Design the top of an outdoor meter box, which sheds rain and admits an overhead conduit. Measure from the middle of the box's width, its rear face (z 0, forward positive) and the roof's top surface.

The box under it is 673 wide and is welded to it. Three lift-off covers have their front face at z 134.5 and their top edge 10.5 below the top surface; they are held there against coming forward, and each tilts out at its foot.

Conduit up to 3 in enters at x 0, z 68 and needs 91 clear. A hub bolts over it with four M6 screws on an 89 square. When there is no hub, a cap covers the hole; it leaves a space 4.5 high above the roof, 112 square at the bottom and 106 at the top. Two gutters are welded beneath by tabs with 4.5 mm holes at x ±119 and ±141, z 100. We build 20,000 boxes a year.

A shallow lid of 1.5 mm galvanised steel, stamped and folded, covers the box from outside so that no joint faces upward. It is 676.5 wide, which leaves 0.25 mm at each side to nest over the walls before welding. Small ears close the corners of the 15 mm skirt.

The front skirt's inner face is at z 135.5, 1 mm ahead of the covers, and it hangs 4.5 mm below their top edge. That holds the covers in and still lets them tilt.

The conduit hole is 92 mm. A rim 3 mm high surrounds it, so water on the roof can't run in, and it fits under the 4.5 mm cap. The sheet alone gives an M6 screw only 1.5 mm of thread. Collars 1.8 mm high bring that to 3.3 mm, and since they stand upward they keep water out as well.

Four half-sheared pegs, 4 mm across, locate the gutters for welding.

The model, in CadQuery:

```python
"""Roof. Lies on its top, skirt up; y runs from the back to the front."""

import cadquery as cq

WIDTH = 673
DEPTH = 130
T, R = 1.5, 1.5  # 16 gauge sheet and its inside bend radius
BEND = T + R
FRONT = T + DEPTH + R  # inner face of the covers
FACE = FRONT + T
NEST = 0.25  # room at each side where roof and floor nest with the shell; the weld's electrodes close it
SKIRT, ROOF_W, ROOF_FRONT = 15, WIDTH + 2 * (T + NEST), FACE + 1 + T
EAR_FROM, EAR_SIDE = 4, 1.2  # ears close the corners of the roof's skirt
HUB_Z, HUB_D, HUB_RIM, HUB_H = 68, 92, 98, 3  # hub opening with a rim against rain
HUB_PITCH, HUB_COLLAR = 89, 1.8  # a flanged hub for conduit to 3 in covers the rim, on four screws in tapped collars
HUB_TAPS = [(sx * HUB_PITCH / 2, HUB_Z + sz * HUB_PITCH / 2) for sx in (-1, 1) for sz in (-1, 1)]
SEAM_X = 130
PEG_D = 4
PEG_H = 0.8
PEG_X = 11
PEG_Z = 100
PEGS = [(s * SEAM_X + dx, PEG_Z) for s in (-1, 1) for dx in (-PEG_X, PEG_X)]


def channel(width, height, length):
    """A bent channel of these outside sizes, open at the top and centred on y = 0."""
    outer = (
        cq.Workplane("XY")
        .box(width, length, height, centered=(True, True, False))
        .edges("|Y and <Z")
        .fillet(BEND)
    )
    inner = (
        cq.Workplane("XY", origin=(0, 0, T))
        .box(width - 2 * T, length, height, centered=(True, True, False))
        .edges("|Y and <Z")
        .fillet(R)
    )
    return outer.cut(inner)


def sheared(sheet, points, d, h):
    """Pushes discs h out of the sheet, upwards."""
    discs = cq.Workplane("XY").pushPoints(points).circle(d / 2).extrude(h)
    return sheet.cut(discs).union(discs.translate((0, 0, T)))


def embossed(sheet, x, y, d, h, hole):
    """Raises a pierced round emboss with walls at 45 degrees, downwards."""
    cone = cq.Workplane(
        obj=cq.Solid.makeCone(d / 2 + h, d / 2, h, cq.Vector(x, y, 0), cq.Vector(0, 0, -1))
    )
    opening = cq.Workplane("XY", origin=(x, y, -h)).circle(hole / 2).extrude(T + h)
    return sheet.union(cone).cut(cone.translate((0, 0, T))).cut(opening)


deep, middle = ROOF_FRONT + T, (ROOF_FRONT - T) / 2
ears = cq.Workplane("XY", origin=(0, middle, EAR_FROM))
collars = (
    cq.Workplane("XY", origin=(0, 0, -HUB_COLLAR))
    .pushPoints(HUB_TAPS)
    .circle((6 + T) / 2)
    .extrude(HUB_COLLAR)
)
taps = (
    cq.Workplane("XY", origin=(0, 0, -HUB_COLLAR))
    .pushPoints(HUB_TAPS)
    .circle(6 / 2)
    .extrude(HUB_COLLAR + T)
)
roof = (
    channel(ROOF_W, SKIRT, deep - 2 * BEND)
    .union(channel(deep, SKIRT, ROOF_W - 2 * BEND).rotate((0, 0, 0), (0, 0, 1), 90))
    .translate((0, middle, 0))
    .union(ears.rarray(1, deep - T, 1, 2).rect(ROOF_W, T).extrude(SKIRT - EAR_FROM))
    .union(
        ears.rarray(ROOF_W - T, 1, 2, 1)
        .rect(T, deep - 2 * (BEND - EAR_SIDE))
        .extrude(SKIRT - EAR_FROM)
    )
    .union(collars)
    .cut(taps)
)
part = sheared(roof, PEGS, PEG_D, PEG_H)

result = embossed(part, 0, HUB_Z, HUB_RIM, HUB_H, HUB_D)
```
